The free end of a stage's ball screw runs in a sealed bearing, 28 outside and 8 wide, and needs a support on the end of the bed; 500 a year, indoors. Heights are from the bed's underside. The bed's end is 150 wide and 30 high, with five tapped M6 holes at 30 pitch at height 15. The bearing is centred at height 57, give or take 0.5, with its inner face flush with the bed's end. It must slide 0.11 along the axis as the screw warms, without its outer ring creeping round. The screw's tail reaches 11 past the bed's end, carries a circlip 19 across its lugs, and takes a 6 mm hex key from outside. When the stage is driven too far, its table strikes this piece with 3,400 N, at height 78 to 84 and 16 wide.

The strike sets the strength. At 81 mm it bends the plate about the screw line at 15 mm with 3,400 × 66 = 224 N m. A 12 mm plate, less its five counterbores, has 95 × 12² / 6 = 2,280 mm³ there, so 98 MPa, well within 6061-T6. The plate is 86 mm high, so the whole blow lands on it.

The bearing seat is 28.02 mm across and 9 deep: a sliding fit with 1 mm to spare behind the bearing. A 30.4 × 2 mm groove at the bearing's mid-width holds an O-ring, which grips the outer ring against creep yet lets it slide. Beyond the seat a 25 mm opening clears the circlip and admits the hex key.

Holes of 7 mm for the M6 screws let the plate centre itself on the bearing before it is tightened. Seat, groove and screw holes are milled from the inner face in one set-up; the plate is then turned over for the counterbores.

The part in CadQuery (millimetres):

```python
"""End plate."""

import cadquery as cq

EDGE = 0.3  # edge break
LEAD_IN = 0.5  # chamfer of the opening's outer mouth
BASE_W = 150
BASE_H = 30
CELL, CELLS = 30, 5
CELL_YS = [CELL * (k - CELLS // 2) for k in range(CELLS)]
PLATE_SCREWS = [(y, BASE_H / 2) for y in CELL_YS]
AXIS_Z = 57
PLATE_T = 12
END_PLATE_H = 86
PLATE_LIFT = 0.5  # the stage is bolted down on its base, never on the plates
PLATE_CBORE_D = 11
PLATE_HOLE = 7  # ISO 273 coarse: each plate shifts 0.5 any way, to be centred on the screw before it is tightened
PLATE_CBORE_DEPTH = 6.5
END_OPENING = 25
FLOAT, FLOAT_PLAY = 1, 0.02  # the floating bearing slides in its seat, either way, as the screw warms and cools
O_GROOVE_D, O_GROOVE_W = 30.4, 2  # for a 27.5 x 1.5 O-ring: 20% squeeze, 74% filled
B6001_D, B6001_T = 28, 8


# An end plate with its fixing to the base: inner face at z = 0, the base's underside at y = 0.
plate = (
    cq.Workplane("XY")
    .box(BASE_W, END_PLATE_H - PLATE_LIFT, PLATE_T, centered=(True, False, False))
    .translate((0, PLATE_LIFT, 0))
    .edges("|Z")
    .chamfer(EDGE)
    .faces("<Z or >Z")
    .edges()
    .chamfer(EDGE)
    .faces(">Z")
    .workplane(origin=(0, 0, 0))
    .pushPoints(PLATE_SCREWS)
    .cboreHole(PLATE_HOLE, PLATE_CBORE_D, PLATE_CBORE_DEPTH)
)

opening_r = END_OPENING / 2
seat_r = (B6001_D + FLOAT_PLAY) / 2  # H7 seat of the 6001
seat_depth = B6001_T + FLOAT
groove_r = O_GROOVE_D / 2
groove_z0 = (B6001_T - O_GROOVE_W) / 2
groove_z1 = groove_z0 + O_GROOVE_W

# (radius, z) corners of the seat, its O-ring groove and the opening
bore = (
    cq.Workplane("XZ", origin=(0, AXIS_Z, 0))
    .polyline([
        (0, 0),
        (seat_r + EDGE, 0),
        (seat_r, EDGE),
        (seat_r, groove_z0),
        (groove_r, groove_z0),
        (groove_r, groove_z1),
        (seat_r, groove_z1),
        (seat_r, seat_depth),
        (opening_r, seat_depth),
        (opening_r, PLATE_T - LEAD_IN),
        (opening_r + LEAD_IN, PLATE_T),
        (0, PLATE_T),
    ])
    .close()
    .revolve(360, (0, 0), (0, 1))
)

result = plate.cut(bore)
```
